Under the turntable of a desktop robot arm, this part clamps the waist bearing's inner ring (50 mm bore, 55.6 mm outside) against a spindle, and carries the moving half of the waist's end stop. Taking the ring's lower face as zero, the spindle ends 0.2 mm above it with four M3 threads on a 44 mm circle, the first 45° from the front; a fixed 72° lug with a 55 mm bore lies from 0.5 to 4 mm below, in a way cut out to 31.2 mm radius with 1.6 mm corners, and a fixed plate closes the space at 4 mm. The lug's flanks stand 144° to each side of the front, and the swing must end at 136° with 2.3 N m behind it. A 21 mm hub fills the centre, and a 2.5 mm hex key must reach screws on a 28 mm circle above. Make 400 a year.

Clamping and stopping fit in one flat piece, so a laser cuts it from 3 mm sheet, and tumbling takes off the burrs. Of the 4 mm of height, that leaves 1 mm free below. The screws must not use it up, so their heads are countersunk.

The disc is 54 mm across: it covers most of the inner ring's face and passes the lug's 55 mm bore with 0.5 mm to spare. Its 32 mm bore lets the hex key through to the 28 mm circle.

The stop is a tab at the front with radial flanks 8° to each side, which meet the lug at 136°. It reaches 29.5 mm, short of the way's rounded corners, and overlaps the lug by 2 × 2.5 mm. The stop force is 2.3 / 0.0285 = 81 N, or 16 MPa. The sheet is 304 stainless.

CAD program (CadQuery, mm):

```python
"""Clamping disc. z = 0 is its underside, 3 mm below the bearing ring's lower face; the tab points to the front, +x."""

import math
import cadquery as cq


def polar(length, angle, origin=(0, 0)):
    return origin[0] + length * math.cos(math.radians(angle)), origin[1] + length * math.sin(math.radians(angle))


def circle_of(diameter, count, first=0):
    return [polar(diameter / 2, first + k * 360 / count) for k in range(count)]


M3_CLEAR = 3.4
M3_SINK = 6.8
SPINDLE_OD = 54
SPINDLE_CIRCLE = 44
DISC_T, DISC_BORE = 3, 32
DISC_SCREWS = circle_of(SPINDLE_CIRCLE, 4, 45)
TAB_REACH, TAB_HALF = 29.5, 8  # the disc's tab, and half its angle; it ends the waist's range on the fixed lug

tab = (
    cq.Workplane("XY")
    .polyline([(0, 0), polar(TAB_REACH, -TAB_HALF), polar(TAB_REACH, TAB_HALF)])
    .close()
    .extrude(DISC_T)
)

disc = (
    cq.Workplane("XY")
    .circle(SPINDLE_OD / 2)
    .extrude(DISC_T)
    .union(tab)
    .cut(cq.Workplane("XY").circle(DISC_BORE / 2).extrude(DISC_T))
    .faces("<Z")
    .workplane(origin=(0, 0, 0))
    .pushPoints(DISC_SCREWS)
    .cskHole(M3_CLEAR, M3_SINK, 90)
)

result = disc
```
